Each of a robot arm's six joints has a small sensor that counts turns through a gear pair, and this is the gear on the sensor's spindle: 6,000 a year. The spindle is 3 mm across with a flat 1 mm from its centre; 22.6 mm away turns a brass gear of module 0.5 with 60 teeth, 2.5 mm wide and cut 0.08 mm thin, and the sensor must turn twice for each turn of the joint. The pair runs dry, under the joint's cap at 0 to 70 °C, with only the spindle's friction to overcome, and play up to 3.6° in all at the joint is harmless.

Half of the brass gear's 60 teeth gives 30, a pitch diameter of 15 mm. The load is tiny and the play allowance wide, so a moulded gear is accurate enough; 6,000 a year repay a small mould. PA6 runs dry and quietly on brass, and bears 70 °C.

The pinion is a plain disc of teeth, 2.5 mm wide like its mate, without a hub. It drops out of a simple two-part mould.

The bore is 3.1 mm with a flat 1 mm from the centre. The flat carries the drive and sets the gear's angle on the spindle, and the 0.05 mm gap round the rest takes glue.

The teeth are 0.08 mm thinner than standard, so moulding scatter cannot make the pair bind. With the brass gear's own 0.08 mm and the 0.1 mm of extra centre distance, play comes to about 0.9° at the joint, a quarter of what is allowed.

The part in CadQuery (millimetres):

```python
"""Encoder pinion."""

import math
import cadquery as cq

MODULE, PINION_TEETH, GEAR_Z = 0.5, 30, (36, 38.5)
BACKLASH = 0.08  # off each gear's teeth; the geared sensor only counts the motor's turns, for which 1.8 degrees each way will do
SENSOR_SHAFT = 3


def polar(r, angle):
    return r * math.cos(math.radians(angle)), r * math.sin(math.radians(angle))


def tan(angle):
    return math.tan(math.radians(angle))


def gear_outline(teeth):
    """Involute teeth of 20 degrees; the first points along +x."""
    pitch_r = MODULE * teeth / 2
    base_r, tip_r, root_r = pitch_r * math.cos(math.radians(20)), pitch_r + MODULE, pitch_r - 1.25 * MODULE

    def flank(r, tooth, side):
        pressure = math.acos(min(base_r / r, 1))
        half = (math.pi * MODULE / 2 - BACKLASH) / (2 * pitch_r) + tan(20) - math.radians(20) - math.tan(pressure) + pressure
        return polar(r, 360 * tooth / teeth + side * math.degrees(half))

    outline = cq.Workplane("XY").moveTo(*flank(root_r, 0, -1))
    for k in range(teeth):
        if k > 0:
            outline = outline.lineTo(*flank(root_r, k, -1))
        outline = (
            outline.threePointArc(flank(pitch_r, k, -1), flank(tip_r, k, -1))
            .lineTo(*flank(tip_r, k, 1))
            .threePointArc(flank(pitch_r, k, 1), flank(root_r, k, 1))
        )
    return outline.close()


def d_section(r, flat_y):
    half_flat = math.sqrt(r**2 - flat_y**2)
    return cq.Workplane("XY").moveTo(-half_flat, flat_y).threePointArc((0, -r), (half_flat, flat_y)).close()


height = GEAR_Z[1] - GEAR_Z[0]
pinion = gear_outline(PINION_TEETH).extrude(height)
pinion = pinion.cut(d_section(SENSOR_SHAFT / 2 + 0.05, SENSOR_SHAFT / 3).extrude(height))

result = pinion
```
